We need the front cover of a drone's three-lens camera, 60 a year, for use in rain. Datum is the pitch axis at the camera's middle, with -y forward and z up. The case behind ends at y = -8.5, 34 mm wide from z = -18 to 18.5, and has M1.6 threads at x = ±13.8, z = 15 and 0.5. Lens barrels reach y = -14.5: one 16 mm across at (0, 6.5) in x and z, and two 11 mm across at (±7.6, -11). The camera pitches in a yoke whose top is 23.5 mm from the axis, and whose back is 25 mm behind it. The cover must also stop the pitch at 93 degrees up and 138 down, against the edges of the yoke's upright, which is 15 mm deep and starts at x = 18. A motor 23 mm across turns on the axis there. The motor's peak torque is 0.012 N m.

Lens hoods, screw recesses and a stop in one piece are easy to sinter in PA12, and 60 a year would not pay for a mould. The front is rounded to 21.5 mm about the pitch axis, so it passes under the yoke's top. The hoods stand out further. The upper one reaches 22.2 mm from the axis and passes the top by 1.3 mm. The lower two reach 23.7 mm and would strike the top, but the stop keeps them away from it; they pass the yoke's back by 1.3 mm.

Each lens has a bore 0.5 mm over its barrel, which leaves a ring for sealant against rain. The hoods reach y = -15.5, so the glass lies 1 mm behind their rims. Screw heads sit in recesses with 1.4 mm of nylon under them. Left dry, the flat joint with the case would let rain in, so the cover is bedded on a 1 mm bead of the same sealant, all round the case's rim, and its screws are tightened while the bead is wet. The bead passes inside the four screws, on the 1.6 mm of land between their holes and the case's room, because water can come in through the holes too. The rim is narrowest beside the lower two lenses, where its 1.2 mm still carries the bead. Whoever opens the camera has to cut the sealant, and lay a new bead to close it.

The stop is a curved lug on the motor's side, from 12.4 to 15.5 mm radius. It passes the motor, 11.5 mm in radius, by 0.9 mm, and reaches 2.6 mm into the plane of the upright, whose two edges it meets at the ends of the travel. These edges lie 7.5 mm to either side of the axis, so at the lug's inner corner the lever is 9.9 mm, and the motor can press it with only about 1.2 N.

The model, in OpenSCAD:

```openscad
// Camera front. The bezel, with the lens hoods and the lug that meets the yoke at both ends of the pitch.

$fn = 96;

eps = 0.01;
FIT = 0.2;
CLEAR = 1.8; // clearance hole of an M1.6 screw, ISO 273 medium
PITCH_LIMITS = [-93, 138];
CAMERA_W = 34;
CAMERA_TOP = 18.5;
CAMERA_BOTTOM = -18;
CAMERA_FRONT = 13.5;
CAMERA_R = 21.5;
CAMERA_CROWN = 45;
CAMERA_WALL = 1.5;
CAMERA_CORNERS = [3.5, 9]; // top, bottom
CAMERA_NOTCH = 4.8;
CAMERA_MILL_R = 3.2;
LENSES = [[0, 6.5, 19], [-7.6, -11, 14], [7.6, -11, 14]]; // day camera, thermal camera, rangefinder: x, z, and the barrel's diameter plus 3
LENS_FRONT = 15.5;
LENS_PLAY = 0.25; // silicone seals the gap round each lens
CAMERA_SPLIT = -8.5; // the cover is bedded here on a bead of the same silicone, which passes inside the screws
CAMERA_ROOM_W = 22.4;
CAMERA_SCREWS = [for (sx = [1, -1], z = [15, 0.5]) [sx * 13.8, z]];
CAMERA_HEAD_Y = -9.9;
PITCH_LUG_R = [12.4, 15.5];
PITCH_LUG_X = [17.3, 20.6];
PITCH_LUG_END = 2;
YOKE_DEEP = 15;
CAP_HEAD = 3; // head diameter of an M1.6 cap screw

// Stands the children on the plane at y, facing forward.
module facing(x, y, z) {
    translate([x, y, z]) rotate([90, 0, 0]) children();
}

// The camera from the front, as x and z; it is notched between the two small lenses.
module camera_outline() {
    w = CAMERA_W / 2;
    low = CAMERA_BOTTOM;
    top_r = CAMERA_CORNERS[0];
    low_r = CAMERA_CORNERS[1];
    offset(r = CAMERA_MILL_R) offset(r = -2 * CAMERA_MILL_R) offset(delta = CAMERA_MILL_R)
        difference() {
            hull() for (sx = [1, -1]) {
                translate([sx * (w - top_r), CAMERA_TOP - top_r]) circle(top_r);
                translate([sx * (w - low_r), low + low_r]) circle(low_r);
            }
            polygon([
                [-CAMERA_NOTCH - eps, low - eps],
                [CAMERA_NOTCH + eps, low - eps],
                [0, low + CAMERA_NOTCH]
            ]);
        }
}

// The lug from the side, as y and z.
module lug_outline() {
    intersection() {
        difference() {
            circle(PITCH_LUG_R[1], $fn = 192);
            circle(PITCH_LUG_R[0], $fn = 192);
            for (limit = PITCH_LIMITS)
                rotate(-limit) translate([-YOKE_DEEP / 2, 0]) square([YOKE_DEEP, CAMERA_R]);
        }
        translate([PITCH_LUG_END - 2 * CAMERA_R, -2 * CAMERA_R]) square(2 * CAMERA_R);
    }
}

// The lug, and the web that carries it in front of the split.
module lug() {
    web_x = CAMERA_ROOM_W / 2 + CAMERA_WALL;
    difference() {
        translate([web_x, 0, 0]) rotate([90, 0, 90])
            linear_extrude(PITCH_LUG_X[1] - web_x) lug_outline();
        translate([web_x - eps, CAMERA_SPLIT, -CAMERA_R])
            cube([PITCH_LUG_X[0] - web_x + eps, CAMERA_R, 2 * CAMERA_R]);
    }
}

module shell() {
    intersection() {
        facing(0, CAMERA_SPLIT, 0) linear_extrude(CAMERA_R) camera_outline();
        rotate([0, 90, 0]) cylinder(r = CAMERA_R, h = 2 * CAMERA_W, center = true, $fn = 240);
        translate([0, CAMERA_CROWN - CAMERA_FRONT, 0])
            cylinder(r = CAMERA_CROWN, h = 2 * CAMERA_W, center = true, $fn = 360);
    }
}

module lens_hole(d) {
    depth = LENS_FRONT + CAMERA_SPLIT;
    bore = d / 2 - CAMERA_WALL + LENS_PLAY;
    rim = d / 2 - 0.9;
    translate([0, 0, -eps]) cylinder(r = bore, h = depth + 2 * eps);
    translate([0, 0, depth - (rim - bore)])
        cylinder(r1 = bore, r2 = rim + eps, h = rim - bore + eps);
}

module screw_hole() {
    cylinder(d = CAP_HEAD + 2 * FIT, h = CAMERA_R);
    translate([0, 0, CAMERA_HEAD_Y - CAMERA_SPLIT - eps])
        cylinder(d = CLEAR + FIT, h = CAMERA_SPLIT - CAMERA_HEAD_Y + 2 * eps);
}

difference() {
    union() {
        shell();
        lug();
        for (lens = LENSES)
            facing(lens[0], CAMERA_SPLIT, lens[1])
                cylinder(r = lens[2] / 2 - 0.1, h = LENS_FRONT + CAMERA_SPLIT);
    }
    for (lens = LENSES)
        facing(lens[0], CAMERA_SPLIT, lens[1]) lens_hole(lens[2]);
    for (screw = CAMERA_SCREWS)
        facing(screw[0], CAMERA_HEAD_Y, screw[1]) screw_hole();
}
```
